Inside a robot's control cabinet, the electrical devices need a common mounting surface in front of the 1.5 mm steel back wall. The space is 437 mm wide and 776 mm high. Seen from the front, from the surface's middle, nine devices each take two M4 screws one above the other. Centres x/y and screw pitch are: −115/195, 194; 10/235, 139; −115/−10, 99; −110/−240, 84; 130/40, 99; 130/210, 99; 25/40, 99; 25/−120, 129; −50/−120, 114 mm. A circuit board at 95/−240 takes four M3 on 90 x 50. Together they weigh 7 kg, and the cabinet accelerates sideways at up to 5.4 m/s². Devices must be replaceable from the front. 100 a year.

Replacing a device from the front rules out nuts behind the plate, so the plate itself has to hold the threads. That sets the thickness: 4 mm of S235 gives an M4 screw one diameter of thread, which a 1.5 mm wall could not. All 18 M4 and four M3 holes are tapped right through.

The plate is laser-cut, with its two long edges bent back. It measures 340 x 640 mm, which takes in every device with its screw lugs and leaves room for wiring at the sides.

The bent edges make it 25 mm deep. They stiffen the plate along its height and give two long, straight edges to weld to the thin back wall. The device face stays flat and clear of that wall. Seven kilograms at 5.4 m/s² is only 38 N sideways.

The part in OpenSCAD (millimetres):

```openscad
// Chassis. The origin is the middle of the device face, which looks toward -z: y is up, and x runs opposite to the brief's.

$fn = 96;
eps = 0.01;

CHASSIS_T = 4;
CHASSIS_H = 25;
CHASSIS_SIZE = [340, 640];  // over the flanges
BEND_R = 2 * CHASSIS_T;  // outside; every inside radius is one thickness

DEVICES = [  // place on the chassis, and height
    [[-115, 195], 180],   // Track drive
    [[10, 235], 125],     // Power supply
    [[-115, -10], 85],    // Contactor
    [[-110, -240], 70],   // IO module
    [[130, 40], 85],      // Main breaker
    [[130, 210], 85],     // Motion breaker
    [[25, 40], 85],       // Welding breaker
    [[25, -120], 115],    // Welding contactor
    [[-50, -120], 100],   // Safety relay
];
DEVICE_TAP = 4;
EAR_HOLE = 7;  // from the device's edge to the hole in its ear

RELAY_AT = [95, -240];
RELAY_HOLES = [90, 50];
RELAY_TAP = 3;

// A trough's section, with corners of radius r about the centres of the bends
module trough(r, top) {
    x = CHASSIS_SIZE.x / 2 - BEND_R;
    hull() {
        for (side = [-1, 1])
            translate([side * x, BEND_R]) circle(r);
        translate([-x - r, BEND_R]) square([2 * (x + r), top - BEND_R]);
    }
}

module sheet() {
    rotate([90, 0, 0])
        linear_extrude(CHASSIS_SIZE.y, center = true)
            difference() {
                trough(BEND_R, CHASSIS_H);
                trough(BEND_R - CHASSIS_T, CHASSIS_H + 1);
            }
}

module tap_through(size) {
    translate([0, 0, -eps]) cylinder(d = size, h = CHASSIS_T + 2 * eps);
}

difference() {
    sheet();

    // devices
    for (device = DEVICES, side = [-1, 1])
        translate([-device[0].x, device[0].y + side * (device[1] / 2 + EAR_HOLE), 0])
            tap_through(DEVICE_TAP);

    // relay board
    for (i = [-1, 1], j = [-1, 1])
        translate([-RELAY_AT.x + i * RELAY_HOLES.x / 2, RELAY_AT.y + j * RELAY_HOLES.y / 2, 0])
            tap_through(RELAY_TAP);
}
```
